- Carries the feed roll of a welding wire feeder on its motor's shaft.
- Datum: the end of the motor's shaft; forward is positive, in mm.
- Shaft: 10 across, with a flat 4.5 from its axis.
- The roll is live and sits on an insulating ring. The ring has a bore of 20 with a keyway for a 2 × 2 × 10 key, and reaches from −21 to −7.5. The roll's middle plane is at −15.
- The roll must line up with the wire guides without adjusting.
- The feeder's door closes the front at +5.
- Torque 3 N m, 6 at the peak, at 200 rpm, in both directions.
- A fitter reaches it from the front, with the door open and a short-armed hexagon key.
- 400 a year.

The roll's place along the shaft matters most, because the wire must run straight from guide to guide. I let the hub find it. The 10.02 mm bore ends at a step down to 7 mm, and that step seats on the end of the shaft. Pushed home, the roll is in line.

I turn the hub from C45. The rear part is 19.96 mm across and fills the insulating ring. A head of 24 mm gives the ring a shoulder to butt on, and ends at +3 mm, 2 mm behind the door.

Torque passes to the ring through the key, sunk 1.2 mm into the hub. At 6 N m it carries 6 / 0.010 = 600 N, or 30 MPa in shear over 2 × 10 mm. Epoxy in the joint takes up the play when the motor reverses.

An M5 set screw in the head presses on the shaft's flat. The head stands clear of the ring, so the screw can be reached with the roll in place.

The model, in CadQuery:

```python
"""Feed hub. Its z runs forward from the roll's middle plane, so the end of the motor's shaft, the brief's datum, is at z = 15."""

import cadquery as cq

LEAD = 0.5  # lead-in chamfer
PLAY = 0.04
SLIP = 0.02
KEY_W = 2
KEY_L = 10
KEY_SUNK = 1.2

FEED_HUB_D = 20
FEED_SCREW_Z = 11.5

bore_r = (10 + SLIP) / 2
hub_r = (FEED_HUB_D - PLAY) / 2

profile = [
    (bore_r, -6 + LEAD),
    (bore_r + LEAD, -6),
    (hub_r - LEAD, -6),
    (hub_r, -6 + LEAD),
    (hub_r, 7.5),
    (12, 7.5),
    (12, 18 - LEAD),
    (12 - LEAD, 18),
    (3.5, 18),
    (3.5, 15),
    (bore_r, 15),
]
hub = cq.Workplane("XZ").polyline(profile).close().revolve(360, (0, 0, 0), (0, 1, 0))

key_seat = (
    cq.Workplane("YZ", origin=(FEED_HUB_D / 2, 0, 0))
    .slot2D(KEY_L, KEY_W, 90)
    .extrude(-KEY_SUNK)
)
set_screw = cq.Workplane("YZ", origin=(12, 0, FEED_SCREW_Z)).circle(5 / 2).extrude(-9)

result = hub.cut(key_seat).cut(set_screw)
```
